Design the front wheel that turns a crawler's chain back; 240 a year.

Datum: the wheel's axis and middle plane. The chain's pitch is 135 mm. Its joints pass 220 mm from the axis, and its two rails lie 38 mm inside the line of the joints, from 21 to about 55 mm each side of the middle. The wheel must also keep the chain from running off sideways. The 39 mm bushes between the rails must not touch it.

It turns on a fixed 40 mm shaft in two bought bronze bushes, 46 mm outside and 40 long, with 54 × 3 mm flanges. A 56 × 74 mm face seal at each end needs a seat 10 mm deep from the sealing plane. The shaft's supports begin 53 mm from the middle; a 52 mm boss on each reaches in through the seal to 45.75 mm, and the bush's flange runs against it.

With the drive stalled in reverse the chain presses it back with 102 kN. It runs in mud and is never re-oiled. Our lathes take 250 mm.

Links lie as chords round the wheel, so the tread's radius is √(220² − 67.5²) − 38 = 171 mm. I make it 342 mm in diameter and 104 wide, 1 mm clear of each support. A central rib, 372 mm in diameter and 36 wide, runs between the rails with 3 mm on each side and stays about 14 mm below the bushes.

It is sand cast in 42CrMo4, whose tread can be induction hardened. At the web, which is 20 mm thick, the rim is 21 mm thick, not counting the rib, and the hub 120 in diameter; the hollows between have 3° draft.

A core leaves a chamber 90 mm across and 20 wide round the shaft. That is π/4 × (90² − 40²) × 20 = 102 cm³; less its rounded corners and the bush ends that stand in it, it holds about 95 cm³ of oil for life, kept in by the face seals. Between chamber and seal seat the wheel backs only 32.5 mm of each bush, which so takes 51,000 / (40 × 32.5) = 39 MPa.

The wheel is too large for the lathes, so it is milled from both sides, screwed down through six 9 mm holes in the web.

The part in OpenSCAD (millimetres):

```openscad
// Idler.

$fn = 180;
eps = 0.01;

IDLER_D = 342;
PLAIN_BUSH_D = 46;
SEAL_GAP = 1;
FACE_SEAL_D = 74;
FACE_SEAL_W = 10;

// the seat; its lip keeps the rubber in
SEAL_RAMP = 10;
SEAL_LIP = 0.3;
SEAL_LIP_ANGLE = 8;
SEAL_LEAD_IN = 0.5;
SEAL_CORNER_R = 2;
SEAL_LIP_D = FACE_SEAL_D - 2 * SEAL_LIP;
SEAL_LIP_Z = SEAL_GAP / 2 + SEAL_LEAD_IN;
SEAL_RAMP_Z = SEAL_LIP_Z + SEAL_LIP / tan(SEAL_LIP_ANGLE);
SEAL_FLOOR_D = FACE_SEAL_D - 2 * (FACE_SEAL_W - SEAL_RAMP_Z) * tan(SEAL_RAMP);

IDLER_HALF = 52;
IDLER_RIB_D = 372;
IDLER_RIB_W = 36;
IDLER_RIM_D = 300;
IDLER_WEB = 20;
IDLER_HUB_D = 120;
IDLER_RIB_CHAMFER = 6;
IDLER_CHAMBER_D = 90;  // the cored chamber holds about 95 cm3 of oil
IDLER_CHAMBER = 10;
CAST_DRAFT = 3;
TOOLING_HOLE = 9;
IDLER_TOOLING_PCD = 200;
IDLER_SEAL_Z = IDLER_HALF + SEAL_GAP / 2;
IDLER_FLOOR = IDLER_SEAL_Z - FACE_SEAL_W;

ARC_STEPS = 12;

function unit(v) = v / norm(v);

// The points that replace corner p, between its neighbours a and b.
function corner(a, p, b, size) =
    let (u = unit(a - p), v = unit(b - p))
    size < 0 ? [p - size * u, p - size * v] :
    let (
        half = acos(u * v) / 2,
        centre = p + unit(u + v) * size / sin(half),
        from = p + u * size / tan(half) - centre,
        start = atan2(from.y, from.x),
        turn = (u.y * v.x - u.x * v.y > 0 ? 1 : -1) * (180 - 2 * half)
    )
    [for (k = [0:ARC_STEPS])
        let (angle = start + turn * k / ARC_STEPS)
        centre + size * [cos(angle), sin(angle)]];

// A polygon; a third number rounds that corner, or chamfers it if negative.
module outline(points) {
    n = len(points);
    xy = [for (p = points) [p[0], p[1]]];
    polygon([for (i = [0:n - 1])
        each len(points[i]) == 3
            ? corner(xy[(i + n - 1) % n], xy[i], xy[(i + 1) % n], points[i][2])
            : [xy[i]]]);
}

// The upper half section of the turned blank, with bore and seal seat.
module half_section() {
    outline([
        [IDLER_RIB_D / 2, 0],
        [IDLER_RIB_D / 2, IDLER_RIB_W / 2, -IDLER_RIB_CHAMFER],
        [IDLER_D / 2, IDLER_RIB_W / 2],
        [IDLER_D / 2, IDLER_HALF, -2],
        [SEAL_LIP_D / 2 + SEAL_LEAD_IN, IDLER_HALF],
        [SEAL_LIP_D / 2, IDLER_SEAL_Z - SEAL_LIP_Z],
        [FACE_SEAL_D / 2, IDLER_SEAL_Z - SEAL_RAMP_Z],
        [SEAL_FLOOR_D / 2, IDLER_FLOOR, SEAL_CORNER_R],
        [PLAIN_BUSH_D / 2, IDLER_FLOOR, -1],
        [PLAIN_BUSH_D / 2, 0]
    ]);
}

// The cast hollow between hub and rim, on the upper side, drawn up to top.
module idler_pocket(top) {
    lean = (top - IDLER_WEB / 2) * tan(CAST_DRAFT);
    outline([
        [IDLER_HUB_D / 2, IDLER_WEB / 2, 10],
        [IDLER_RIM_D / 2, IDLER_WEB / 2, 10],
        [IDLER_RIM_D / 2 + lean, top],
        [IDLER_HUB_D / 2 - lean, top]
    ]);
}

// The oil chamber, which the core leaves between the bushes.
module idler_chamber() {
    outline([
        [0, -IDLER_CHAMBER],
        [IDLER_CHAMBER_D / 2, -IDLER_CHAMBER, 5],
        [IDLER_CHAMBER_D / 2, IDLER_CHAMBER, 5],
        [0, IDLER_CHAMBER]
    ]);
}

module idler_half() {
    difference() {
        half_section();
        idler_pocket(IDLER_HALF + eps);
    }
}

module idler() {
    difference() {
        rotate_extrude()
            difference() {
                union() {
                    idler_half();
                    mirror([0, 1]) idler_half();
                }
                idler_chamber();
            }
        for (k = [0:5])
            rotate([0, 0, 60 * k])
                translate([IDLER_TOOLING_PCD / 2, 0, 0])
                    cylinder(d = TOOLING_HOLE, h = IDLER_WEB + 2, center = true, $fn = 96);
    }
}

idler();
```
